The upper terminal of a vacuum capacitor must be connected to a strap beside it. This part makes that connection. Sizes are in mm from the capacitor's vertical axis; the strap lies in direction X.

- It lies on a flat copper face 65 across, round a spigot 44.5 across and 5 high.
- A ring 66 across clamps it from above with four M5 screws on a 55 circle, one of them toward X. The ring is centred on the same spigot and needs at least 2 of its height.
- The strap's foot is 50 wide, begins at X = 35.5 and lies on top. It has three M4 threads at X = 41.5, spaced 15 apart across X, with screws from below.
- Current: 130 A rms at 13.56 MHz. It also leads heat to the strap.
- Still air at 25 °C, surface up to 125 °C.
- Volume: 1,000 a year.

A flat connection between two level faces needs no bend, so it is laser cut from 2 mm copper sheet. That thickness leaves the ring 3 mm of the 5 mm spigot.

At 13.56 MHz the current runs in a skin of about 0.018 mm, so width counts more than thickness. The plate is 60 mm wide. Over the 15 mm beyond the ring, both faces together have about 0.12 milliohm, and 130² × 0.00012 = 2 W is lost.

The 45 mm bore clears the spigot by 0.25 mm a side. Toward the strap the M5 screw has a closed 5.5 mm hole. The other three holes would reach radius 30.25, just past the plate's edge at 30, and leave no metal outside them. They are therefore slots open to the edge.

Three 4.5 mm holes take the strap's screws. The plate ends at X = 48, 6.5 mm beyond their centres.

CAD program (CadQuery, mm):

```python
"""Terminal plate."""

import cadquery as cq

CLEAR = {3: 3.4, 4: 4.5, 5: 5.5}
TOP_CIRCLE = 55
FLANGE_D = 44.5
TERMINAL_T, TERMINAL_W, TERMINAL_END, TERMINAL_CORNER = 2, 60, 48, 1
TERMINAL_BORE = FLANGE_D + 0.5
STRAP_SCREW_X = 41.5
STRAP_SCREW_PITCH = 15

TAB_HOLES = [(STRAP_SCREW_X, k * STRAP_SCREW_PITCH) for k in (-1, 0, 1)]

plate = (
    cq.Workplane("XY")
    .moveTo(0, -TERMINAL_W / 2)
    .lineTo(TERMINAL_END, -TERMINAL_W / 2)
    .lineTo(TERMINAL_END, TERMINAL_W / 2)
    .lineTo(0, TERMINAL_W / 2)
    .threePointArc((-TERMINAL_W / 2, 0), (0, -TERMINAL_W / 2))
    .close()
    .extrude(TERMINAL_T)
    .edges("|Z and >X")
    .fillet(TERMINAL_CORNER)
)

# Slots that run outward through the rim
slots = (
    cq.Workplane("XY")
    .polarArray(TOP_CIRCLE / 2 + CLEAR[5], 90, 180, 3)
    .slot2D(3 * CLEAR[5], CLEAR[5])
    .extrude(TERMINAL_T)
)

plate = (
    plate.cut(slots)
    .faces(">Z")
    .workplane(origin=(0, 0, TERMINAL_T))
    .hole(TERMINAL_BORE)
    .pushPoints([(TOP_CIRCLE / 2, 0)])
    .hole(CLEAR[5])
    .pushPoints(TAB_HOLES)
    .hole(CLEAR[4])
)

result = plate
```
